A 250 g quadcopter needs a light top cover over its battery and warm electronics. Datum: the floor under the rotors' centre, x left, y aft, z up, in mm. The cover sits on the body's rim at z 34.5 through (±30.3, -55), (±30.3, -19), (±24.7, -12.4), (±20.55, 55.5), and on screw posts at (±24.8, -29, 46) and (±19.8, 4, 38.5). A nose cap joins it from (±15.5, -73.5) to (±32.5, -58.8). Four hinge plates, 17.5 wide with tops at z 44.3, enter its sides at 30° from pivots at (±50.4, -60) and (±45.4, 60). From the tail slides a battery 33.5 wide, its top at z 49.7, with a 1.2 x 0.9 rib at x 7.5. On the roof, at z 58, go a sensor plinth with screws at (±6.1, -5), a 6.2 x 13.4 servo standing on z 52.3 with its axis at y -8.5, and a 10 mm key at (0, -32.7), pressed with 3 N, whose leaf is screwed up against the cover at (16, -32.7, 53.5). Yearly need: 100,000.

Mass decides this cover, so it is moulded in ABS with a 0.95 mm wall and made thicker behind its recesses. Only the fine grooves in roof and flanks, up to 0.25 mm deep, have no backing and leave 0.7 mm. The recess of the twelve vents is 0.5 mm deep, and a pad behind it keeps 1.0 mm of material.

The hinge notches and the battery's mouth have edges that lean 3°. Cavity and core can then shut on each other there, without slides. The level groove on each flank, 20 mm long and 0.2 mm deep, needs a lean too: cut square to its facet, its upper wall would face down and catch on the cavity as the mould opens. That wall therefore leans inward 3° from upright as it rises, which widens the groove's mouth from 0.5 to about 1.05 mm. The groove lies low enough for this mouth to end just below the pip above it.

Four bosses with 1.35 mm cored holes, 9 mm deep, meet the body's posts. Two 0.9 mm roof rails end 0.2 mm above the battery: they guide it and keep loose wires out of its way, and the key rib has its own notch. The servo stands in a well with 0.1 mm a side. From there a trough leads the wires forward over the battery.

The model, in build123d:

```python
"""Upper shell."""

from functools import cache
from math import cos, radians, sin, tan
from build123d import *

UP = (0, 0, 1)
DOWN = (0, 0, -1)
SIDES = (1, -1)  # left, right
SHELL_WALL = 0.95
DRAFT = 0.7
RIB_COVE = 0.3
SHUT_OFF = 3  # lean of a notch's edges, where cavity and core shut on each other
GAP = 0.15  # between mouldings
BIG_PILOT = 1.35
BIG_BOSS = 3.6
SMALL_PILOT = 1.1
SMALL_CLEAR = 1.6
SMALL_BOSS = 3.2
TOP = 58
CHIN = 44.5
SEAM = 34.5
NOSE = -83.2
TAIL = 55.5
ROOF = [((0, 0, TOP), 0, 90), ((0, 0, TOP), 90, 84.2), ((19.5, 0, TOP), 0, 76)]
FRONT_FACETS = (*ROOF, ((30.3, 0, SEAM), 0, 2), ((30.3, -19, SEAM), 40, 2), ((0, -73.5, TOP), -90, 61), ((0, NOSE, 51), -90, 5),
                ((30, -69.5, 46), -45, 18), ((15.5, -73.5, TOP), -45, 58))
REAR_FACETS = (*ROOF, ((24.5, -9, SEAM), 3.5, 1.5), ((19.8, -8, TOP), 4.8, 23), ((0, TAIL, SEAM), 90, 2), ((0, -30, SEAM), -90, 0))
FRONT_ROUND, REAR_ROUND = 3.5, 1.8
CAP_SEAM = [(15.5, -73.5), (32.5, -58.8)]
VENT_Y, VENTS, VENT_PITCH, VENT = -55.2, 12, 2.35, (5.2, 1.25)
KEY_Y, KEY_D = -32.7, 10
KEY_SCREW_X, KEY_LEAF = 16, (52.4, 53.5)
GRILLE_Y, GRILLE_PITCH, GRILLE_HOLE, LABEL_Y = 33.5, 2.3, 1.1, 45.5
SCOOP_X, SCOOP_Y = (11.6, 14.4), 41
SIDE_SEAM_Y, SIDE_SEAM_LOW, SIDE_SEAM_L, PIP = 25, -3.9, 20, (19.2, 28.5, 49.5)
SHELL_FRONT, SHELL_FRONT_Z = (24.8, -29), 46
SHELL_REAR, SHELL_REAR_Z = (19.8, 4), 38.5
FRONT_PIVOT = (50.4, -60)
REAR_PIVOT = (45.4, 60)
SWEEP = 30
PLATE_HALF = 8.75
PLATE_REACH = 26
NOTCH_GAP = 0.55  # at the foot of the upper shell's notches; 0.15 is left beside the upper plate
CORNERS = [("front left", FRONT_PIVOT, -SWEEP, 1, -1, 39, (81, -27)),
           ("front right", (-FRONT_PIVOT[0], FRONT_PIVOT[1]), 180 + SWEEP, -1, 1, 112, (-60, 66)),
           ("rear left", REAR_PIVOT, SWEEP, -1, 1, 140, (48, -55)),
           ("rear right", (-REAR_PIVOT[0], REAR_PIVOT[1]), 180 - SWEEP, 1, -1, 29, (-52, 79))]
SERVO_L = 13.4
SERVO_W = 6.2
PAN_Y = -8.5
PAN_SERVO_Z = 52.3
PLINTH_SCREW = (6.1, -5)
TROUGH_Y = -19
PLUG_WAY = (5.6, 3.2)
BATTERY_HALF = 16.75
BATTERY_Z = (30.6, 49.7)
TUNNEL = BATTERY_HALF + 0.2
ROOF_RAIL_X = 13
KEY_RIB_X, KEY_RIB = 7.5, (1.2, 0.9)  # lets the battery in one way only


def peg(at, d, length, way=UP, draft=DRAFT, mode=Mode.ADD):
    """A round boss that is d across at its start and narrows by the draft along its way."""
    plane = Plane(at, z_dir=way)
    end = d / 2 - length * tan(radians(draft))
    add(Solid.make_cone(d / 2, end, length, plane) if draft else Solid.make_cylinder(d / 2, length, plane), mode=mode)


def bore(at, d, length, way=UP, draft=0):
    peg(at, d, length, way, draft, Mode.SUBTRACT)


def pilot(at, d, depth, way=UP):
    """The cored hole of a tapping screw, with its lead-in."""
    bore(at, d, depth, way, 0.5 if depth > 7 else 0)
    bore(at, d + 0.5, 0.3, way, 45)


def outline(points, r=0):
    with BuildSketch() as sketch:
        Polygon(*points, align=None)
        if r:
            fillet(sketch.vertices(), r)
    return sketch.face()


def prism(face, z0, z1, draft=0, mode=Mode.ADD, plane=Plane.XY):
    """The face raised (or sunk) from z0 to z1 of the plane, narrowing by the draft."""
    solid = extrude(face, amount=abs(z1 - z0), taper=draft, mode=Mode.PRIVATE).solid()
    if solid.center().Z * (z1 - z0) < 0:
        solid = solid.mirror(Plane.XY)
    add(plane.offset(z0) * solid, mode=mode)


def slab(x, y, z, draft=0, r=0, mode=Mode.ADD, plane=Plane.XY):
    """A block between two x, two y and from the first z to the second."""
    prism(outline([(x[0], y[0]), (x[1], y[0]), (x[1], y[1]), (x[0], y[1])], r), *z, draft, mode, plane)


def pocket(x, y, z, draft=0, r=0, plane=Plane.XY):
    slab(x, y, z, draft, r, Mode.SUBTRACT, plane)


def inside_corners(builder):
    """The edges at which two faces of the piece meet in a sharp hollow."""
    normals, corners = {}, ShapeList()
    for face in builder.faces():
        for edge in face.edges():
            normal = face.normal_at(edge @ 0.5)
            if edge in normals and normal.cross(edge % 0.5).dot(normals[edge]) > 0.6:
                corners.append(edge)
            normals[edge] = normal
    return corners


def about(middle, size):
    return middle - size / 2, middle + size / 2


def both(half):
    """A left half's corners, closed by their mirror images."""
    return [*half, *[(-x, y) for x, y in reversed(half)]]


def pairs(*places):
    return [(s * x, y) for x, y in places for s in SIDES]


def way(heading, rise=0):
    return Vector(cos(radians(heading)) * cos(radians(rise)), sin(radians(heading)) * cos(radians(rise)), sin(radians(rise)))


def hinge(k):
    return Pos(*CORNERS[k][1], 0) * Rot(0, 0, CORNERS[k][2])


def faceted(facets, r, inset):
    """A block cut back to its facets, with every edge rounded."""
    with BuildPart() as block:
        with Locations((0, 0, 50)):
            Box(100, 220, 60)
        for (x, y, z), heading, rise in facets:
            for s in SIDES if x else SIDES[:1]:
                n = way(heading if s > 0 else 180 - heading, rise)
                split(bisect_by=Plane(Vector(s * x, y, z) - n * r, z_dir=n), keep=Keep.BOTTOM)
        offset(amount=r - inset, kind=Kind.ARC)
    return block.part


@cache
def nose_skin(inset=0):
    return faceted(FRONT_FACETS, FRONT_ROUND, inset)


@cache
def skin(inset=0):
    with BuildPart() as hull:
        add(nose_skin(inset))
        add(faceted(REAR_FACETS, REAR_ROUND, inset))
    return hull.part


def roof(y):
    """The plane of the sloping rear roof, at y."""
    slope = 90 - ROOF[1][2]
    return Plane((0, y, TOP - y * tan(radians(slope))), x_dir=(1, 0, 0), z_dir=way(90, 90 - slope))


def roof_z(y):
    return roof(y).origin.Z


def flank(side, y):
    """The plane of the waist's upper facet, at y; its second axis runs up the slope."""
    (x, y0, z), heading, rise = REAR_FACETS[4]
    x += (y0 - y) * tan(radians(heading)) + 6 * tan(radians(rise))
    heading = heading if side > 0 else 180 - heading
    return Plane((side * x, y, z - 6), x_dir=way(heading + 90), z_dir=way(heading, rise))


def cap_plan(grow):
    (x0, y0), (x1, y1) = CAP_SEAM
    return outline(both([(x0 - 0.4 * grow, y0 + grow), (x1, y1 + 1.3 * grow), (x1, NOSE - 5)]))


def plate_end(hand, n, reach):
    """Where a line n beside a hinge plate's middle is `reach` inboard of the pivot."""
    return (-(reach + hand * n * sin(radians(SWEEP))) / cos(radians(SWEEP)), n)


def plate_plan(hand, half=PLATE_HALF, reach=PLATE_REACH):
    with BuildSketch() as plan:
        with BuildLine():
            Polyline((0, half), plate_end(hand, half, reach), plate_end(hand, -half, reach), (0, -half))
            ThreePointArc((0, -half), (half, 0), (0, half))
        make_face()
    return plan.face()


@cache
def hinge_notch(hand):
    with BuildPart() as notch:
        prism(plate_plan(hand, PLATE_HALF + NOTCH_GAP, PLATE_REACH + 2.5), SEAM - 1, CHIN, SHUT_OFF)
    return notch.part


def battery_mouth():
    with BuildPart() as mouth:
        slab(about(0, 2 * BATTERY_HALF + 1.2), about(TAIL, 6), (CHIN - 1, BATTERY_Z[1] + GAP), SHUT_OFF)
        slab(about(KEY_RIB_X, KEY_RIB[0] + 0.9), about(TAIL, 5), (BATTERY_Z[1], BATTERY_Z[1] + KEY_RIB[1] + 0.25), SHUT_OFF)
    return mouth.part


def trough(width, back, low, draft):
    """The way of the sensor's and servo's leads, from its leaning front end back toward the servo."""
    with BuildPart() as block:
        slab(about(0, width), (TROUGH_Y - 1, back), (low, TOP + 1), -draft)
        split(bisect_by=Plane((0, TROUGH_Y - GAP, TOP), z_dir=way(90, SHUT_OFF)), keep=Keep.TOP)
    return block.part


@cache
def shell_room():
    with BuildPart() as room:
        add(skin(SHELL_WALL))
        for x, y in pairs(SHELL_FRONT):
            bore((x, y, SHELL_FRONT_Z), BIG_BOSS, 12, UP, -DRAFT)
        for x, y in pairs(SHELL_REAR):
            bore((x, y, SHELL_REAR_Z), BIG_BOSS, TOP - SHELL_REAR_Z, UP, -DRAFT)
            pocket(about(x * 1.1, 3.9), about(y, 2.4), (SHELL_REAR_Z, TOP), -DRAFT)  # ties the boss to the wall
        bore((KEY_SCREW_X, KEY_Y, KEY_LEAF[1]), SMALL_BOSS, 4, UP, -DRAFT)
        pocket(about(0, 33), about(VENT_Y, 9.4), (TOP - SHELL_WALL - 0.55, TOP), r=1)  # backs the vents' recess
        pocket(about(0, SERVO_W + 2.4), (PAN_Y - SERVO_W / 2 - 1.2, PAN_Y - SERVO_W / 2 + SERVO_L + 1.2), (PAN_SERVO_Z - 1.1, TOP), -DRAFT)
        add(trough(PLUG_WAY[0] + 2.2, PAN_Y, PAN_SERVO_Z - 1.1, DRAFT), mode=Mode.SUBTRACT)
        for s in SIDES:
            pocket(about(s * ROOF_RAIL_X, 0.9), (TROUGH_Y, SCOOP_Y + 12), (BATTERY_Z[1] + 0.2, TOP), -0.5)
            pocket((s * (SCOOP_X[0] - 1.7), s * 17), (SCOOP_Y - 1.7, TAIL), (roof_z(TAIL) - 2, TOP))
    return room.part


with BuildPart() as shell:
    add(skin())
    add(shell_room(), mode=Mode.SUBTRACT)
    under_roof = inside_corners(shell).filter_by_position(Axis.Y, TROUGH_Y, SCOOP_Y + 8).filter_by_position(Axis.X, -ROOF_RAIL_X - 1, ROOF_RAIL_X + 1)
    fillet(under_roof.filter_by(lambda edge: edge.length > 6), RIB_COVE)
    fillet(inside_corners(shell).filter_by_position(Axis.Y, VENT_Y - 5, SHELL_FRONT[1] + BIG_BOSS), RIB_COVE)  # vents' pad, front bosses
    fillet(inside_corners(shell).filter_by_position(Axis.Y, *about(SHELL_REAR[1], 2 * BIG_BOSS)).filter_by(lambda edge: abs(edge.center().X) > TUNNEL), RIB_COVE)
    slab(about(0, 17), (-7.5, LABEL_Y - GRILLE_Y + 4.5), (-SHELL_WALL, -SHELL_WALL - 0.2), 25, 2, plane=roof(GRILLE_Y))  # backs the tail's recesses
    split(bisect_by=Plane.XY.offset(SEAM), keep=Keep.TOP)
    prism(cap_plan(GAP), SEAM, TOP + 1, mode=Mode.SUBTRACT)
    pocket((-40, 40), (NOSE, -50), (SEAM - 1, CHIN))
    for k, corner in enumerate(CORNERS):  # notches for the hinge plates
        add(hinge(k) * hinge_notch(corner[3]), mode=Mode.SUBTRACT)
    add(battery_mouth(), mode=Mode.SUBTRACT)
    pocket(about(0, 46), (TAIL - 5, TAIL + 3), (SEAM - 1, CHIN))
    # vents in their recess, power key, creases
    pocket(about(0, 31), about(VENT_Y, 7.6), (TOP, TOP - 0.5), 25, 1)
    with BuildSketch(Plane.XY.offset(TOP)):
        with Locations((0, VENT_Y)), GridLocations(VENT_PITCH, 0, VENTS, 1):
            SlotOverall(*VENT, rotation=90)
    extrude(amount=-2.5, mode=Mode.SUBTRACT)
    bore((0, KEY_Y, TOP), KEY_D + 0.4, 2, DOWN)
    for s in SIDES:
        pocket(about(s * 18.7, 0.5), (-56, -9), (TOP - 0.2, TOP + 1))
    # well of the pan servo, a trough that carries the sensor's and servo's leads over the battery, holes for the plinth's screws
    pocket(about(0, SERVO_W + 0.2), (PAN_Y - SERVO_W / 2 - 0.1, PAN_Y - SERVO_W / 2 + SERVO_L + 0.1), (PAN_SERVO_Z, TOP + 1), -0.5, RIB_COVE)
    pocket(about(0, PLUG_WAY[0] - 1.6), (TROUGH_Y + 1, PAN_Y), (PAN_SERVO_Z, TOP + 1), -0.5)
    add(trough(PLUG_WAY[0], PAN_Y - SERVO_W / 2 - 1.3, PAN_SERVO_Z, 0.5), mode=Mode.SUBTRACT)
    for x, y in pairs(PLINTH_SCREW):
        bore((x, y, TOP), SMALL_CLEAR, 2, DOWN)
    # tail: grille, label recess, scoops, side seams and pips
    pocket(about(0, 15), about(0, 13), (1, -0.2), r=1, plane=roof(GRILLE_Y))
    with BuildSketch(Plane.XY.offset(TOP)):
        with Locations((0, GRILLE_Y)), GridLocations(GRILLE_PITCH, GRILLE_PITCH, 5, 5):
            Circle(GRILLE_HOLE / 2)
    extrude(amount=-7, mode=Mode.SUBTRACT)
    pocket(about(0, 13), about(0, 7), (1, -0.2), r=0.8, plane=roof(LABEL_Y))
    for s in SIDES:
        pocket((s * SCOOP_X[0], s * SCOOP_X[1]), (SCOOP_Y, TAIL + 1), (roof_z(TAIL) - 0.6, TOP), -15)
        pocket(about(0, 0.5), (SIDE_SEAM_LOW, 6), (1, -0.25), plane=flank(s, SIDE_SEAM_Y))
        # the level groove's upper wall stands 3 degrees off upright, so that the cavity lifts out; its mouth ends below the pip
        seam, high = flank(s, SIDE_SEAM_Y), SIDE_SEAM_LOW + 0.5
        lean = 1.2 / tan(radians(REAR_FACETS[4][2] - SHUT_OFF))
        prism(outline([(SIDE_SEAM_LOW, 1), (SIDE_SEAM_LOW, -0.2), (high, -0.2), (high + lean, 1)]), 0, s * SIDE_SEAM_L,
              mode=Mode.SUBTRACT, plane=Plane(seam.origin, x_dir=seam.y_dir, z_dir=seam.x_dir))
        peg((s * PIP[0], PIP[1], PIP[2]), 2.2, 2.6, UP, 8)
    pilot((KEY_SCREW_X, KEY_Y, KEY_LEAF[1]), SMALL_PILOT, 3.5)
    for x, y in pairs(SHELL_FRONT):
        pilot((x, y, SHELL_FRONT_Z), BIG_PILOT, 9)
    for x, y in pairs(SHELL_REAR):
        pilot((x, y, SHELL_REAR_Z), BIG_PILOT, 9)

result = shell.part
```
